A wiping cloth under a robot vacuum rests on the floor by its own weight, about 15 g with all that carries it, and follows edges of 1 mm up and down. This plate carries the cloth. Datum: centre of the cloth, floor z = 0, mm.

- Cloth: 103 x 46 x 3, held by hook-and-loop tape 96 x 38, two layers of 1.2, the upper one stuck to the plate. Users peel the cloth off downwards; the plate must stay in the robot.
- Pocket in the robot's floor: 100.4 x 42.4 at z = 6, with its roof at z = 8.0.
- Two slots rise from the roof to z = 13.5, centred on x = +48.6 and -48.6, each 2.4 along x and 12.5 along y. Above them there is free room to z = 19.
- Fitted from below by one push.

Cloth and tape put the plate's underside at 3 + 2 x 1.2 = 5.4 mm. At 1.2 mm thick, its top lies 1.4 mm below the pocket's roof, which is the upward float. A rim 0.6 mm deep places the tape.

Two legs, 12 x 1.1 mm, pass up through the slots. Their barbs stand 1.5 mm above the slots' upper ends, which gives the downward float and keeps the plate when the robot is lifted.

The barbs point inwards. Peeling the cloth pulls the middle down and bows the plate, which leans both legs inwards and makes the barbs bite deeper. Outward barbs would let go. The slots leave about 0.9 mm outboard, and a leg needs to spring 0.55 mm to pass. Over 8.6 mm that strains it by about 1.3%, which ABS takes.

It is injection moulded. The barbs are undercut, so two forked slides form them and draw out along the legs' width.

The part in build123d (millimetres):

```python
"""Cloth plate. A leg at each end snaps up through a guide in the base; the barbs keep the plate when the robot is lifted.

They point inward, so that they bite deeper when the cloth is peeled off and the plate bows."""

from build123d import *

DRAFT = 1
SLIGHT = 0.6
CLOTH = (103, 46, 3)
TAPE = (96, 38, 1.2)
PLATE, PLATE_RIM_H, PLATE_PLAY, PLATE_FLOAT = (99, 41, 1.2), 0.6, 0.25, (-1.5, 1.4)
PLATE_Z = CLOTH[2] + 2 * TAPE[2]
LEG_W = 12
LEG_T = 1.1
LEG_BARB = 0.8
GUIDE_Z = 13.5
GUIDE_W, GUIDE_PLAY = LEG_T + LEG_BARB + 0.5, PLATE_PLAY + 0.06
LEG_X = PLATE[0] / 2 + 2 * GUIDE_PLAY - GUIDE_W  # the inner face of a leg, which carries the barb
CUT = Mode.SUBTRACT


def prism(sketch, z0, z1, angle=DRAFT, mode=Mode.ADD):
    """The sketch at height z0, drawn in by the draft angle on its way to z1."""
    for face in sketch.faces():
        with BuildPart() as body:
            extrude(Pos(0, 0, z0) * face, z1 - z0, dir=(0, 0, 1))
            if angle:
                draft([side for side in body.faces() if abs(side.normal_at().Z) < 0.5], Plane((0, 0, z0), z_dir=(0, 0, z1 - z0)), angle)
        add(body.part, mode=mode)


def block(w, h, r=0, at=(0, 0)):
    with BuildSketch() as outline:
        with Locations(at):
            RectangleRounded(w, h, r) if r else Rectangle(w, h)
    return outline.sketch


top, barb = PLATE_Z + PLATE[2], GUIDE_Z - PLATE_FLOAT[0]
with BuildPart() as legs:
    with BuildSketch(Plane.XZ):
        Polygon((LEG_X + LEG_T + 0.2, top), (LEG_X + LEG_T - 0.1, barb + 2.4), (LEG_X + 0.2, barb + 2.4), (LEG_X - LEG_BARB, barb + 0.4),
                (LEG_X - LEG_BARB, barb), (LEG_X, barb), (LEG_X + 0.1, top), align=None)
        mirror(about=Plane.YZ)
    extrude(amount=LEG_W, both=True)
    prism(block(2 * PLATE[0], LEG_W), top, barb + 2.4, SLIGHT, Mode.INTERSECT)
with BuildPart() as plate:
    prism(block(PLATE[0] - 0.2, PLATE[1] - 0.2, 2.5), top, PLATE_Z - PLATE_RIM_H)
    prism(block(TAPE[0] + 0.8, TAPE[1] + 0.8, 2.2), PLATE_Z - PLATE_RIM_H, PLATE_Z, 10, CUT)  # the rim places the tape
    add(legs.part)

result = plate.part
```
